Water tubes and cables run through a box-section beam in a moving arm. Its sawn ends must not cut them.

- Beam: aluminium, 30 × 35 mm outside with a 3 mm wall, both ends cut square. Both ends are to take the same part.
- Lines: two 8 mm tubes, three 5 mm cables and two thinner ones, in a bundle about 18 × 17 mm. They bend as the arm lifts through 60 degrees.
- Another part slides along the outside of the beam, 0.1 mm off its sides, so nothing may stand out past the beam's outline.
- The part must stay in place when lines are drawn through.
- It is covered, dry and at room temperature.
- The arm is built 150 times a year, so 300 are needed.

Deburring alone would still leave a hard, narrow edge for soft tubes to rub on. A plastic mouth covers it. With 300 small pieces a year and no real load, printing in ABS avoids a mould; it is printed solid, standing on its rim.

A collar of 23.8 × 28.8 mm goes 4 mm into the beam's 24 × 29 mm opening, which leaves 0.1 mm all round for glue, so pulled lines do not drag it out. A 2 mm rim covers the sawn face. It measures 29 × 34 mm, half a millimetre inside the beam's outline on every side, so the neighbouring part slides past.

The wall is only 1.3 mm, because the way through matters most: 21.2 × 26.2 mm remains for the 18 × 17 mm bundle. Its corners are rounded by 4 mm, and the outer mouth has a 1.2 mm chamfer where the lines bend.

CAD program (CadQuery, mm):

```python
"""Beam liner."""

import cadquery as cq

BOND = 0.1
BEAM = (30, 35)
BEAM_WALL = 3
LINER_WALL = 1.3
LINER_RIM = 2
LINER_L = 4


def centred(length, width, r, start, end):
    """An upright block with rounded corners, from z = start to z = end."""
    return (
        cq.Workplane("XY", origin=(0, 0, start))
        .box(length, width, end - start, centered=(True, True, False))
        .edges("|Z")
        .fillet(r)
    )


width, height = (side - 2 * (BEAM_WALL + BOND) for side in BEAM)
liner = (
    centred(BEAM[0] - 1, BEAM[1] - 1, 2, 0, LINER_RIM)
    .union(centred(width, height, 2, -LINER_L, 0))
    .cut(centred(width - 2 * LINER_WALL, height - 2 * LINER_WALL, 4, -LINER_L, LINER_RIM))
)

# the mouth of the opening
mouth = cq.selectors.BoxSelector(
    (-width / 2, -height / 2, LINER_RIM - 0.1),
    (width / 2, height / 2, LINER_RIM + 0.1),
)
result = liner.faces(">Z").edges(mouth).chamfer(1.2)
```
